To centre a diffractive optic, 18 mm across and 3 mm thick, on a laser beam, this holder shifts by up to 0.5 mm along both diagonals without turning. From its centre on the 2 mm guide ring below (x right, y rear, z up, mm), two screws with 2 mm ball tips advance along y, with ball centres at x ±12.7, y -12.7, z 4, and bear on hard pads 3 x 1; a spring 3.8 across pushes forward with 14 N at x 0, z 4. Guide pins of 2 mm stand at radius 10.6 on the diagonal at 135°, a wave spring of 20.2 bore presses down with 6 N from a cover at z 8.15, and walls stand at y -14.5 and 13.9 and x ±15.1. The yearly need is 300.

The screws run along y but the holder must move along the diagonals, so its two front flanks stand at 45°. Each lies 12.7 x √2 - 1 = 16.96 mm from the centre. In the middle position the balls then push straight at the centre, with about 10 N each, and do not try to turn the holder.

Screws, pads and spring all act at z 4, half the holder's height, so they do not tip it either.

It is milled from 6061, with flanks and pin holes in one set-up because their angles must agree. Sliding faces are anodised against wear. The body is 27 mm wide and 26 mm deep, which clears the walls at full shift. A 20 mm boss centres the wave spring, and the optic lies in an 18.1 mm seat above a 15.5 mm bore.

CAD program (CadQuery, mm):

```python
"""Element holder. The ball-tipped screws bear on its two front flanks, the spring on its back; the hold-down spring lies round its boss."""

import math
import cadquery as cq

DRILL_POINT = 140
LEAD_IN = 0.3
PIN_L = 4
PIN_HOLE = 2.03
ADJUSTER_X = 12.7
ADJUSTER_H = 9
TRAY_FLOOR = 3
TRAY_H = 13.15
HOLDER_T, HOLDER_CORNER, HOLDER_W, HOLDER_BACK, HOLDER_BOSS_D = 8, 13, 27, 12.5, 20
ELEMENT_D, ELEMENT_T, ELEMENT_BORE = 18, 3, 15.5
S_BALL = 2
HOLDER_FLANK = ADJUSTER_X * math.sqrt(2) - S_BALL / 2  # each ball pushes straight at the element's centre
CONTACT_D, CONTACT_T = 3, 1  # carbide under each adjuster's tip
CROSS_T = 2
CROSS_PIN_R = 10.6
PIN_OUT = 1.6
SPRING_POCKET_D = 5
SPRING_POCKET = 2
HOLDER_WAVE_H = 0.7
DOWEL_DEPTH = {"cross": PIN_L - PIN_OUT + 0.3}


def circle(r, count, start=0):
    return [(r * math.cos(math.radians(start + k * 360 / count)), r * math.sin(math.radians(start + k * 360 / count))) for k in range(count)]


def point_length(d):
    return d / 2 / math.tan(math.radians(DRILL_POINT / 2))


def reamed(d, depth):
    """A blind H7 hole with its pilot hole."""
    pilot, bottom = (d - 0.2) / 2, depth + 0.6
    return (
        cq.Workplane("XZ")
        .polyline([(0, 0), (d / 2, 0), (d / 2, depth), (pilot, depth), (pilot, bottom), (0, bottom + point_length(2 * pilot))])
        .close()
        .revolve(360, (0, 0, 0), (0, 1, 0))
    )


HOLDER_PINS = circle(CROSS_PIN_R, 2, 135)
HOLDER_H = TRAY_FLOOR + CROSS_T
HOLDER_STEP = TRAY_H - HOLDER_WAVE_H - HOLDER_H

flanks = (
    cq.Workplane("XY")
    .moveTo((HOLDER_FLANK - HOLDER_CORNER) / 2, (HOLDER_CORNER - HOLDER_FLANK) / 2)
    .rect(HOLDER_FLANK + HOLDER_CORNER, HOLDER_FLANK + HOLDER_CORNER)
    .extrude(HOLDER_STEP)
    .rotate((0, 0, 0), (0, 0, 1), -45)
)

holder = (
    cq.Workplane("XY")
    .moveTo(0, (HOLDER_BACK - HOLDER_W / 2) / 2)
    .rect(HOLDER_W, HOLDER_BACK + HOLDER_W / 2)
    .extrude(HOLDER_STEP)
    .intersect(flanks)
    .union(cq.Workplane("XY").circle(HOLDER_BOSS_D / 2).extrude(HOLDER_T))
)

holder = (
    holder.faces(">Z")
    .workplane(origin=(0, 0, HOLDER_T))
    .cboreHole(ELEMENT_BORE, ELEMENT_D + 0.1, ELEMENT_T + 0.2)
    .faces(">Z")
    .edges(cq.selectors.RadiusNthSelector(0))
    .chamfer(LEAD_IN)
)

for x, y in HOLDER_PINS:
    holder = holder.cut(reamed(PIN_HOLE, DOWEL_DEPTH["cross"]).translate((x, y, 0)))

for side in (-1, 1):
    across = HOLDER_FLANK / math.sqrt(2)
    flank = cq.Plane(origin=(side * across, -across, ADJUSTER_H - HOLDER_H), xDir=(0, 0, 1), normal=(side, -1, 0))
    holder = holder.cut(cq.Workplane(flank).circle((CONTACT_D + 0.05) / 2).extrude(-CONTACT_T))

holder = holder.cut(
    cq.Workplane("XZ", origin=(0, HOLDER_BACK, ADJUSTER_H - HOLDER_H))
    .circle(SPRING_POCKET_D / 2)
    .extrude(SPRING_POCKET)
)

result = holder
```
